- Job: carries the optical head of a lens and moves it 20 mm forward without turning.
- Datum: the face on which the head's shoulder seats, z = 0; rearward is negative.
- Helicoid ring: six-start left-hand thread, lead 23 mm, 15° flanks, 39.4 mm bore, 41.1 mm groove floor. Its thread spans z = -15 to -1 at infinity; the ring itself creeps 0.83 mm forward.
- Head: a 31.36 mm spigot. A tube 33 mm across screws onto it from behind and must pull against a shoulder at z = -14, with 4 N m.
- The head has a slot for a 2 x 6 mm steel pin at radius 17.7 mm, 180°, standing out 2 mm.
- Two fixed keys, 6.9 mm wide, lie 17.7 to 19.1 mm from the axis at 90 and 270°. A 2 N m twist puts 54 N on each.
- Room behind: screw heads at z = -30.4, with 0.7 mm of setting to allow for.
- Greased; 10,000 a year.

How much thread is left at full extension sets the length. At 29.4 mm long, the tube still has 9.2 mm in the ring when the head is 20 mm out. At infinity its rear end stays 1.0 mm off the screw heads, enough for the 0.7 mm setting.

The ring's thread fixes the outside: 41 mm over the crests, 39.3 mm at the groove floors, each start cut in turn and the pair lapped together. I use black anodised 6061-T6 aluminium, to keep the moving head light.

The bore is 33.4 mm behind and 31.4 mm in front. The step at z = -14 is the shoulder that the clamping tube pulls on. The keyways are 7 mm wide and run the full length, so a cutter passes straight through. Their floors lie 17.5 mm from the axis, which leaves 0.8 mm over the rear bore, the thinnest wall. A hole 4 mm deep in the front face takes the pin, with about 1 mm of metal on either side.

The model, in FreeCAD:

```python
"""Helicoid tube. z runs forward, as in the brief, but the brief's datum, the front face, lies at z = 40 here."""

import FreeCAD as App
import Part
from FreeCAD import Vector
from math import ceil, cos, radians, sin, tan

SLIDE = 0.1
EDGE = 0.3
PIN_D = 2
PIN_L = 6
UNDERSIDE = 180
KEY_ANGLES, KEYWAY_W, KEYWAY_R = (90, 270), 7, 17.5
KEY_W = KEYWAY_W - SLIDE
LEAD, STARTS, FLANK = 23, 6, 15
HELIX_MAJOR, HELIX_MINOR, HELIX_CLEAR, FLANK_PLAY = 41, 39.4, 0.1, 0.015
HELIX_REAR = 10.6
HELIX_FRONT = 39
TUBE_FRONT = 40
TUBE_BORE = 33.4
TUBE_SHOULDER = 26
HELIX_PITCH = LEAD / STARTS
GROOVE_FLOOR_W = round(HELIX_PITCH / 2 + FLANK_PLAY - ((HELIX_MAJOR - HELIX_MINOR) / 2 + HELIX_CLEAR) * tan(radians(FLANK)), 2)
SPIGOT_D = 31.4
HEAD_PIN_R = 17.7
HEAD_PIN_OUT = 2


def polar(r, angle):
    return r * cos(radians(angle)), r * sin(radians(angle))


def helix_grooves(floor_d, rear, front, phase):
    """The grooves of all starts, half a turn at a time, from keyway to keyway. At angle 0 the middle of one lies at z = phase."""
    mean, floor = (HELIX_MAJOR + HELIX_MINOR) / 4, floor_d / 2
    mouth = mean + (1 if floor < mean else -1)
    narrow, wide = GROOVE_FLOOR_W / 2, GROOVE_FLOOR_W / 2 + abs(mouth - floor) * tan(radians(FLANK))
    rise = LEAD / len(KEY_ANGLES)
    path = Part.Wire(Part.makeHelix(LEAD, rise, mean, 0, True))
    profile = Part.makePolygon([
        Vector(floor, 0, -narrow),
        Vector(mouth, 0, -wide),
        Vector(mouth, 0, wide),
        Vector(floor, 0, narrow),
        Vector(floor, 0, -narrow),
    ])
    half_turn = path.makePipeShell([profile], True, True)
    grooves = []
    for angle in KEY_ANGLES:
        start = phase - LEAD * angle / 360
        groove = half_turn.rotated(Vector(0, 0, 0), Vector(0, 0, 1), angle)
        first, last = ceil((rear - rise - wide - start) / HELIX_PITCH), ceil((front + wide - start) / HELIX_PITCH)
        grooves += [groove.translated(Vector(0, 0, start + k * HELIX_PITCH)) for k in range(first, last)]
    return grooves


outer, bore, spigot = HELIX_MAJOR / 2, TUBE_BORE / 2, SPIGOT_D / 2

# The profile stands at 90 degrees, so the seam of the outer wall falls in a keyway.
points = [Vector(0, r, z) for r, z in [
    (outer - EDGE, HELIX_REAR),
    (outer, HELIX_REAR + EDGE),
    (outer, TUBE_FRONT - EDGE),
    (outer - EDGE, TUBE_FRONT),
    (spigot + EDGE, TUBE_FRONT),
    (spigot, TUBE_FRONT - EDGE),
    (spigot, TUBE_SHOULDER),
    (bore, TUBE_SHOULDER),
    (bore, HELIX_REAR + EDGE),
    (bore + EDGE, HELIX_REAR),
]]
section = Part.Face(Part.makePolygon(points + points[:1]))
tube = section.revolve(Vector(0, 0, 0), Vector(0, 0, 1), 360)

# The keyways go first, so that every groove starts and ends in the open.
keyway = Part.makeBox(KEY_W, KEYWAY_W, TUBE_FRONT - HELIX_REAR, Vector(KEYWAY_R, -KEYWAY_W / 2, HELIX_REAR))
for angle in KEY_ANGLES:
    tube = tube.cut(keyway.rotated(Vector(0, 0, 0), Vector(0, 0, 1), angle))

for groove in helix_grooves(HELIX_MINOR - HELIX_CLEAR, HELIX_REAR, TUBE_FRONT, HELIX_FRONT):
    tube = tube.cut(groove)

pin_depth = PIN_L - HEAD_PIN_OUT
pin_hole = Part.makeCylinder(PIN_D / 2, pin_depth, Vector(*polar(HEAD_PIN_R, UNDERSIDE), TUBE_FRONT - pin_depth))
tube = tube.cut(pin_hole)

result = tube
Part.show(result)
```
